This plate is the floor of a racing quadcopter's body and ties its four arms to everything above; 300 are needed a year. Measured from the body's centre, with x toward the tail, four arms lie under it at 48° to the x axis, each held by M3 screws from below at 12 and 37 mm out. M3 posts stand on it at x = −71, −37 and 26.5 (y = ±12.5) and at x = 61 (y = ±10.5). A board stack rises on four M3 screws at 30.5 x 30.5 mm round the centre, and each arm must slide out beneath their heads. A video transmitter with M2 holes at 20 x 20 mm sits at x = 43.5 and sheds heat into the plate. A radio receiver, 11 mm long and 16 mm wide, is taped down at x = −44.5. Side covers bear inward at y = ±21 near x = 0, where four 0.9 mm light leads also come up. An arm can take 40 N upward, 145 mm from the centre.

The plate has to be stiff, conduct heat and leave the arm roots a flat ceiling. Aluminium 7075-T6 sheet does all three, milled in one outline and black anodised.

The stack screws set the thickness. Their 90° countersinks, 6.8 mm wide over 3.2 mm holes, are 1.8 mm deep, so 2 mm is about the thinnest sheet that holds the heads flush.

The outline is a narrow strip with four lugs, each narrowing to 11 mm at its tip and reaching 42 mm from the centre along an arm. The arm screws run into press nuts in 4.2 mm holes. The nuts' flanges lie on the upper face, so screw tension pulls them into the plate.

A notch 5.2 mm wide in each side lets the light leads up without pinching them. Two windows 16 mm wide save weight where nothing is mounted. The area under the transmitter stays solid to spread its heat.

CAD program (build123d, mm):

```python
"""Bottom plate. Underside up, as it lies on the router; the stack's screws sink into it, so that each arm slides out alone."""

import math
from build123d import *

ARM_ANGLE = 48  # from the body's axis
PLATE_T = 2
SIDES = (-1, 1)
CORNERS = [(-1, -1), (-1, 1), (1, 1), (1, -1)]  # front right, front left, rear left, rear right, as the underside is up
M2_CLEAR, M3_CLEAR = 2.2, 3.2
SINK_D = 6.8  # ISO 10642 M3, over the arms
PRESS_NUT_HOLE = 4.2  # M3 press nut
STACK_PITCH = 30.5  # 30.5 x 30.5 flight stack standard
ARM_HALF = 5.5
ARM_SCREWS = (12, 37)  # from the centre
NOSE_X = -75
PLATE_END_X = 65
WAIST_X = 27
FRONT_POST, NOSE_POST, REAR_POST = (-71, 12.5), (-37, 12.5), (61, 10.5)
MID_POST = (26.5, 12.5)
FLOOR_HALF, FLOOR_WAIST, EAR_END = (16, 14), (10.5, 20.75, 4), 42  # half width in front and at the rear
FLOOR_NOTCH = (2.6, 17.3)  # half width, and y of its floor; the lights' leads come in here
WINDOW_W, WINDOW_CORNER = 16, 3  # the windows save weight and let air through
FLOOR_WINDOWS = [(-66, -52), (-33, -22)]
VTX_X = 43.5
VTX_PITCH = 20


def on_arm(along, across, sx=1, sy=1):
    """A place on an arm; across counts toward the body's flank."""
    c, s = math.cos(math.radians(ARM_ANGLE)), math.sin(math.radians(ARM_ANGLE))
    return sx * (along * c - across * s), sy * (along * s + across * c)


def square(pitch, x=0):
    return [(x + sx * pitch / 2, sy * pitch / 2) for sx, sy in CORNERS]


def pairs(*places):
    return [(x, side * y) for x, y in places for side in SIDES]


def both_sides(half):
    """The corners of one side, followed by their mirror image."""
    return [*half, *[(x, -y, r) for x, y, r in reversed(half) if y]]


def outline(corners):
    """A face with straight sides through corners (x, y, radius)."""
    turning = sum(a[0] * b[1] - a[1] * b[0] for a, b in zip(corners, corners[1:] + corners[:1]))
    with BuildSketch(mode=Mode.PRIVATE) as shape:
        Polygon(*[c[:2] for c in (corners if turning > 0 else corners[::-1])], align=None)
        for x, y, radius in corners:
            if radius:
                fillet(shape.vertices().sort_by_distance((x, y, 0))[0], radius)
    return shape.sketch


def windows(spans):
    """A plate's windows on the x axis; spans: from and to."""
    with BuildSketch(mode=Mode.PRIVATE) as shape:
        for start, end in spans:
            with Locations(((start + end) / 2, 0)):
                RectangleRounded(end - start, WINDOW_W, WINDOW_CORNER)
    return shape.sketch


POST_PLACES = pairs(FRONT_POST, NOSE_POST, MID_POST, REAR_POST)
ARM_SCREW_PLACES = [on_arm(along, 0, *corner) for corner in CORNERS for along in ARM_SCREWS]


def ear(sx):
    """Corners round the lug that lies on an arm's root, from the body's end toward its middle."""
    corners = [(33, -ARM_HALF, 8), (EAR_END, -ARM_HALF, 4.5), (EAR_END, ARM_HALF, 4.5), (32, ARM_HALF, 8)]
    return [(*on_arm(along, across, sx), radius) for along, across, radius in corners]


x, y, radius = FLOOR_WAIST
front, rear = FLOOR_HALF
side, floor = FLOOR_NOTCH
notch = [(-side, y, 1), (-side, floor, 2), (side, floor, 2), (side, y, 1)]
half = [(NOSE_X + 0.5, front, 3.5), (-WAIST_X, front, 6), *ear(-1)[1:], (-x, y, radius), *notch, FLOOR_WAIST, *ear(1)[:0:-1],
        (WAIST_X, front, 6), (PLATE_END_X - 0.5, rear, 3.5)]
with BuildPart() as plate:
    with BuildSketch():
        add(outline(both_sides(half)))
        add(windows(FLOOR_WINDOWS), mode=Mode.SUBTRACT)
    extrude(amount=PLATE_T)
    with Locations(*POST_PLACES):
        Hole(M3_CLEAR / 2)
    with Locations(*[(x, y, PLATE_T) for x, y in square(STACK_PITCH)]):
        CounterSinkHole(M3_CLEAR / 2, SINK_D / 2, counter_sink_angle=90)
    with Locations(*ARM_SCREW_PLACES):
        Hole(PRESS_NUT_HOLE / 2)
    with Locations(*square(VTX_PITCH, VTX_X)):
        Hole(M2_CLEAR / 2)

result = plate.part
```
